A vacuum valve's drive is bolted on top of its body and lifts out for service. This ring is the body's half of that joint. Heights are from its underside.

- Body tube: 140 mm outside, 135 mm inside, ending at 2 mm. Permanent, vacuum-tight joint.
- The drive's sealing plate has a rim 147.8 mm across and 3 mm thick. It must be centred here with its top flush with this ring's top, at 11 mm.
- An O-ring, 134 mm bore and 3.5 mm cord, seals against the rim's flat underside. Squeeze 20 to 28%.
- A 178 mm cover plate lies on top, held by four M8 screws on a 160 mm circle, at 45 degrees to the side port. They reach 9.5 mm below the top face.
- A 115 mm disc is drawn out through the ring.
- Helium must reach the O-ring's outer side from outside.
- The inside of the drive's bellows breathes through a groove 4 mm wide in the cover plate's underside. It ends 80 mm from the axis, on the side port's side, and its air must get out through this ring.
- Up to 2.3 kN parts the joint.
- 1e-8 mbar, 80 °C; 1,500 a year.

The ring is welded to the tube and sees vacuum, so it is 316L, turned, with the screw holes and one notch added afterwards. A socket 140.2 mm wide and 2 mm deep locates the tube.

A 148 mm recess, 3 mm deep, centres the plate with 0.2 mm of play. The O-ring groove below it is 2.7 mm deep, so a 3.5 mm cord is squeezed by 0.8 mm, or 23%. The groove's inner wall stands 0.2 mm lower than the ledge outside it. The plate therefore rests on the outer ledge, and gas can leave the groove toward the vacuum.

The bore narrows from 135 to 130 mm over a 3 mm cone, so a disc being lifted out is led through and doesn't catch on a step. Four M8 threads run right through; 2.3 kN is under 0.6 kN a screw. A notch 4 mm wide and 3.5 mm deep crosses the top face into the O-ring groove, on the side port's side. It lets the bellows breathe and brings helium to the O-ring's outer side. A notch 2.5 mm deep would do for the bellows, but it would end 0.5 mm above the ledge, where the plate's rim rests all round and leaves helium no open way. At 3.5 mm it passes 0.5 mm under the rim.

The model, in OpenSCAD:

```openscad
// Top flange, its underside at z = 0 and the side port toward -Y. A cone leads the disc out of the body tube. The O-ring groove's inner wall stays clear of the sealing plate, so that the groove traps no gas.

$fn = 360;

EDGE = 0.5;  // chamfer on machined edges
WELD_PLAY = 0.2;  // on the diameter of a weld socket
WALL = 2.5;
SHELL_D = 140;
SHELL_BORE = SHELL_D - 2 * WALL;
SOCKET_DEPTH = 2;
TOP_T = 11;
BONNET_D = 178;
TOP_BORE = 130;
TOP_CONE = 3;
GLAND_D = 143.6;
GLAND_DEPTH = 2.7;
PLATE_SEAT_D = 148;
PLATE_RIM_T = 3;
NOTCH_W = 4;
NOTCH_DEPTH = 3.5;  // passes under the sealing plate's rim
BONNET_PCD = 160;
BONNET_RING = [134, 3.5];
SCREW = 8;
eps = 0.01;

socket = SHELL_D + WELD_PLAY;
ledge = TOP_T - PLATE_RIM_T;
inner = BONNET_RING[0];


module on_circle(pcd, count = 4, start = 45) {
    for (k = [0 : count - 1])
        rotate([0, 0, start + 360 * k / count])
            translate([pcd / 2, 0, 0])
                children();
}


function point(corner) = [corner[0] / 2, corner[1]];

// Point at a distance from a, on the way to b
function toward(a, b, distance) = a + distance * (b - a) / norm(b - a);

// Half section to revolve about Z, from corners [diameter, z] or [diameter, z, chamfer]
module half_section(corners) {
    n = len(corners);
    polygon([
        for (i = [0 : n - 1])
            let (
                corner = corners[i],
                p = point(corner),
                before = point(corners[(i + n - 1) % n]),
                after = point(corners[(i + 1) % n])
            )
            each len(corner) == 3
                ? [toward(p, before, corner[2]), toward(p, after, corner[2])]
                : [p]
    ]);
}


difference() {
    rotate_extrude()
        half_section([
            [socket, 0],
            [BONNET_D, 0, EDGE],
            [BONNET_D, TOP_T, EDGE],
            [PLATE_SEAT_D, TOP_T, EDGE],
            [PLATE_SEAT_D, ledge],
            [GLAND_D, ledge, 0.2],
            [GLAND_D, ledge - GLAND_DEPTH],
            [inner, ledge - GLAND_DEPTH],
            [inner, ledge - 0.2, 0.2],
            [TOP_BORE, ledge - 0.2, EDGE],
            [TOP_BORE, SOCKET_DEPTH + TOP_CONE],
            [SHELL_BORE, SOCKET_DEPTH],
            [socket, SOCKET_DEPTH]
        ]);

    on_circle(BONNET_PCD)
        translate([0, 0, -eps])
            cylinder(d = SCREW, h = TOP_T + 2 * eps);

    // vent and leak-test notch, through the ledge and 1 mm into the O-ring groove's room
    translate([-NOTCH_W / 2, -BONNET_D + GLAND_D / 2, TOP_T - NOTCH_DEPTH])
        cube([NOTCH_W, BONNET_D - GLAND_D + 1, NOTCH_DEPTH + eps]);
}
```
